Between a toy robot's body and its turning neck sits a ring that guides the neck and covers the gap. Taking the body's top face as zero and the neck's axis as centre, the neck has a 24 mm journal from 0.35 to 4.25 mm up and above it a 36 mm flange, while the body's top is an oval reaching 26.5 mm to each side, 31 forward and 25 back, with a wall 2.2 mm thick and a slot through it 31.6 mm wide and 6.2 mm deep from front to back, centred on the axis. A round hole of 20.4 mm on the same axis takes the neck's 20 mm waist, just below the journal. The body is in two halves that close from front and back on the slot's long centre line, where the top is at zero and from which it falls by 1.2° to the front and to the back; head and neck weigh under 0.1 kg, a child may push them sideways, and 100,000 rings are needed a year.

The ring must guide the journal and stay put without a visible fastener. Since the body closes from front and back, it can be trapped: two hooks, 5.8 mm wide, hang into the slot and reach about 1.6 mm under the wall on each side. The body's halves close round them, so nothing has to snap or bend.

ABS is enough for a slow, lightly loaded bearing. The bore is 24.3 mm, which leaves the journal 0.3 mm. That is 0.15 mm on each side, and the hooks have another 0.2 mm in the slot from front to back and 0.3 mm from side to side, so the ring lets the neck move 0.35 mm off centre, and up to 0.51 mm at a slant. The body's hole of 20.4 mm would stop its waist at 0.2 mm, and so guide the neck and take a sideways push in the ring's place. The body's designer is therefore asked to open the hole to 21.2 mm, in both halves. That leaves the waist 0.6 mm on each side, and the ring guides the neck. Outside, the ring is an oval, 50 mm wide and 56 long at its foot, and slopes up to 4.1 mm, just under the neck's flange. Its foot slopes down by 1.2° to front and back, as the body's top does, and stands 0.1 mm clear of it all round. A flat foot would stand about 0.75 mm clear at the front and 0.6 mm at the back, which would leave a slit in view and let the ring rock. The slope asks for care in assembly: the rim hangs 0.55 mm below the top of the body's seam at the front and 0.42 mm at the back, so a half that is pushed on level would strike it. The neck with its ring is therefore laid into the back half from slightly above, and the front half is slid on from slightly below, each along the slope. The last 4 mm can be level, as the body's top then rises by less than the 0.1 mm gap. It is hollow below, with a skin of 1.6 mm at the top, which makes sink marks less likely. The hollow follows the oval and leaves a wall of 1.6 to 2 mm. A round one that ends 21.8 mm from the axis would leave the front of the oval solid, up to 3.5 mm thick, and likely to sink in plain view.

A window above each hook lets the mould's upper half form the hook's catch. That saves two slides.

The part in build123d (millimetres):

```python
"""Collar. z counts from the floor, so the body's top face is at BODY_TOP, not at zero; the robot's front is toward -y."""

import math
from build123d import *

DRAFT = 0.7
BODY_TOP = 305.5
TOP_SLOPE = 1.2  # by which the body's top falls to front and back
JOURNAL_R = 12.0
COLLAR_TOP = 310.0
CUT = Mode.SUBTRACT
SIDES = (1, -1)


def spot(axis, a, b, h):
    return Vector(*{"x": (h, a, b), "y": (a, h, b), "z": (a, b, h)}[axis])


def rect(a0, a1, b0, b1, r=0):
    return [(a0, b0, r), (a1, b0, r), (a1, b1, r), (a0, b1, r)]


def polar(radius, degrees, centre=(0, 0)):
    return centre[0] + radius * math.cos(math.radians(degrees)), centre[1] + radius * math.sin(math.radians(degrees))


def inset(points, by):
    """The outline drawn in all round, with its corner radii."""
    flat = [Vector(*p[:2]) for p in points]
    hand = math.copysign(1, sum(p.cross(q).Z for p, q in zip(flat, flat[1:] + flat[:1])))
    out = []
    for k, p in enumerate(flat):
        u, v = (p - flat[k - 1]).normalized(), (flat[(k + 1) % len(flat)] - p).normalized()
        q = p + Vector(-u.Y - v.Y, u.X + v.X) * (hand * by / (1 + u.dot(v)))
        r = points[k][2] if len(points[k]) > 2 else 0
        out.append((q.X, q.Y, max(r - by * math.copysign(1, hand * u.cross(v).Z), 0.2) if r else 0))
    return out


def sketch(corners, radii):
    """A flat face through corners, each rounded by its radius as far as its two sides allow."""
    ends, edges = [], []
    for k, (p, r) in enumerate(zip(corners, radii)):
        a, b = corners[k - 1] - p, corners[(k + 1) % len(corners)] - p
        if not r:
            ends.append((p, p))
            continue
        half = math.radians(a.get_angle(b)) / 2
        run = min(r / math.tan(half), a.length * (0.48 if radii[k - 1] else 0.9), b.length * (0.48 if radii[(k + 1) % len(radii)] else 0.9))
        crest = p + (a.normalized() + b.normalized()).normalized() * (run * (1 - math.sin(half)) / math.cos(half))
        ends.append((p + a.normalized() * run, crest, p + b.normalized() * run))
    for here, following in zip(ends, ends[1:] + ends[:1]):
        if len(here) == 3:
            edges.append(Edge.make_three_point_arc(*here))
        edges.append(Edge.make_line(here[-1], following[0]))
    return Face(Wire(edges))


def outline(axis, points, h):
    return sketch([spot(axis, *p[:2], h) for p in points], [p[2] if len(p) > 2 else 0 for p in points])


def feature(solid, mode, place, within):
    solid = solid.moved(place) if place else solid
    solids = solid.intersect(within).solids() if within else solid.solids()
    if mode != Mode.PRIVATE:
        add(solids, mode=mode)
    return solids[0]


def pad(axis, points, h0, h1, draft=0.0, mode=Mode.ADD, place=None, within=None):
    """An outline extruded from h0 to h1; it narrows by the draft on its way."""
    first = outline(axis, points, h0)
    if draft:
        last = outline(axis, inset(points, abs(h1 - h0) * math.tan(math.radians(draft))), h1)
        return feature(Solid.make_loft([first.outer_wire(), last.outer_wire()], ruled=True), mode, place, within)
    return feature(Solid.extrude(first, spot(axis, 0, 0, h1 - h0)), mode, place, within)


def turn(axis, at, profile, mode=Mode.ADD, place=None, within=None, side=1):
    """A profile of (radius, h) revolved about the axis through at."""
    radial = spot(axis, *polar(1, 37), 0)
    face = sketch([spot(axis, *at, side * p[1]) + radial * p[0] for p in profile], [p[2] if len(p) > 2 else 0 for p in profile])
    return feature(Solid.revolve(face, 360, Axis(spot(axis, *at, 0), spot(axis, 0, 0, 1))), mode, place, within)


def post(axis, at, d, h0, h1, draft=0.0, **how):
    """A round post or hole, d across at h0; it widens by the draft toward h1."""
    return turn(axis, at, [(0, h0), (d / 2, h0), (d / 2 + abs(h1 - h0) * math.tan(math.radians(draft)), h1), (0, h1)], **how)


def hook_window(hand):
    return pad("z", rect(hand * 15.45, hand * 17.55, -3.05, 3.05), BODY_TOP - 2.45, COLLAR_TOP, -1.6, mode=Mode.PRIVATE)


with BuildPart() as part:
    sections = ((BODY_TOP - 0.7, 25, 31, 25), (BODY_TOP + 1.1, 24.8, 30.7, 24.8), (BODY_TOP + 2.6, 22.8, 26.3, 22.6),
                (COLLAR_TOP - 0.4, 19, 19.5, 19))
    for stretch in (sections[:2], sections[1:]):
        for z, half, front, back in stretch:
            with BuildSketch(Plane.XY.offset(z)):
                with Locations((0, (back - front) / 2)):
                    Ellipse(half, (front + back) / 2)
        loft()
    hollow = ((BODY_TOP - 1, 23.4, 29.6, 23.4), (BODY_TOP, 23.3, 29, 23.3), (BODY_TOP + 1.1, 22.1, 25.6, 21.9),
              (COLLAR_TOP - 2, 18.6, 19.3, 18.6))  # follows the oval, so that no thick front can sink
    for z, half, front, back in hollow:
        with BuildSketch(Plane.XY.offset(z)):
            with Locations((0, (back - front) / 2)):
                Ellipse(half, (front + back) / 2)
    loft(ruled=True, mode=CUT)
    post("z", (0, 0), 2 * JOURNAL_R + 3.8, BODY_TOP - 1, COLLAR_TOP - 1, DRAFT)  # the wall round the bore
    foot, fall = BODY_TOP + 0.1, 40 * math.tan(math.radians(TOP_SLOPE))  # the foot follows the body's top
    pad("x", [(-40, foot - fall), (0, foot), (40, foot - fall), (40, BODY_TOP - 2), (-40, BODY_TOP - 2)], -30, 30, mode=CUT)
    for hand in SIDES:
        add(hook_window(hand), mode=CUT)
        pad("y", [(hand * x, z) for x, z in ((13.6, COLLAR_TOP - 1), (15.3, COLLAR_TOP - 1), (15.5, BODY_TOP - 2.4),
                                             (17.4, BODY_TOP - 2.4), (17.4, BODY_TOP - 3.8), (13.8, BODY_TOP - 3.8))], -2.9, 2.9)
    post("z", (0, 0), 2 * JOURNAL_R + 0.3, COLLAR_TOP, BODY_TOP - 5, DRAFT, mode=CUT)

result = part.part
```
